Two servo motors in a robot's forearm each drive a toothed belt. A short shaft carries the pulley, so that the motor's own bearings are spared most of the belt's pull. I want one shaft for both places. Distances run from its motor end.

- **Coupling:** rigid sleeve with a 15 mm bore and a 5 mm keyway, gripping up to 22 mm.
- **Pulley:** 15 mm bore, 30 mm wide, 70 mm pitch diameter, 5 mm keyway. It sits from 24 to 54 mm at one motor, and from 56 to 86 mm at the other.
- **Bearing:** double-row, 15 mm bore, from 90 to 106 mm.

All keys are 5 x 5 x 14. Peak torque is 28 Nm, reversing, at up to 3,550 rpm. The place is dry and closed. Each robot takes two, so 600 are needed a year.

Every bore on this shaft is 15 mm, so it can be a plain bar without a single step. I saw it to 106 mm from heat-treated 42CrMo4 and grind it to 15.01 mm, a light press in hubs and bearing. Chamfers of 0.8 mm help the parts on.

Three key seats make it fit both motors. The one at 2 mm is for the coupling. Those at 32 and 65 mm lie under the two pulley positions, and one of them always stays empty. That costs one more milling cut but saves a second part in stock.

The seats are 3 mm deep. If I count only the 12 mm that remain, 28 Nm gives 16 x 28,000 / (π x 12³) = 83 MPa of shear. The belt adds bending from a pull of 28 / 0.035 = 0.8 kN plus its tension, held between coupling and bearing.

The model, in FreeCAD:

```python
"""Pulley shaft."""

import FreeCAD as App
import Part
from FreeCAD import Vector

LEAD_IN = 0.8
TIGHT = 0.012
KEY_15 = (5, 5, 3, 14)
SHAFT_D = 15
A5_PULLEY_X = -148
A4_PULLEY_X = -116
PULLEY_SHAFT = (-172, -66)
A4_TUBE_KEYS, A5_TUBE_KEYS, A6_SHAFT_KEYS = (A4_PULLEY_X + 9, 518), (A5_PULLEY_X + 8, 552), (-170, 583)


def ground_bar(d, length):
    bar = Part.makeCylinder(d / 2, length)
    rims = [e for e in bar.Edges if isinstance(e.Curve, Part.Circle)]
    return bar.makeChamfer(LEAD_IN, rims)


def key_outline(key, x, z, length):
    r = key[0] / 2
    low, high = z + r, z + length - r
    edges = [
        Part.Arc(Vector(x, -r, low), Vector(x, 0, z), Vector(x, r, low)).toShape(),
        Part.LineSegment(Vector(x, r, low), Vector(x, r, high)).toShape(),
        Part.Arc(Vector(x, r, high), Vector(x, 0, z + length), Vector(x, -r, high)).toShape(),
        Part.LineSegment(Vector(x, -r, high), Vector(x, -r, low)).toShape(),
    ]
    return Part.Face(Part.Wire(edges))


def key_seat(d, key, z):
    floor = d / 2 - key[2]
    top = (d + 2) / 2
    return key_outline(key, floor, z, key[3]).extrude(Vector(top - floor, 0, 0))


span = PULLEY_SHAFT
keys = (A6_SHAFT_KEYS[0], A5_TUBE_KEYS[0], A4_TUBE_KEYS[0])
key = KEY_15
d = SHAFT_D

piece = ground_bar(d + TIGHT, span[1] - span[0])
for z in keys:
    piece = piece.cut(key_seat(d, key, z - span[0]))

result = piece
Part.show(result)
```
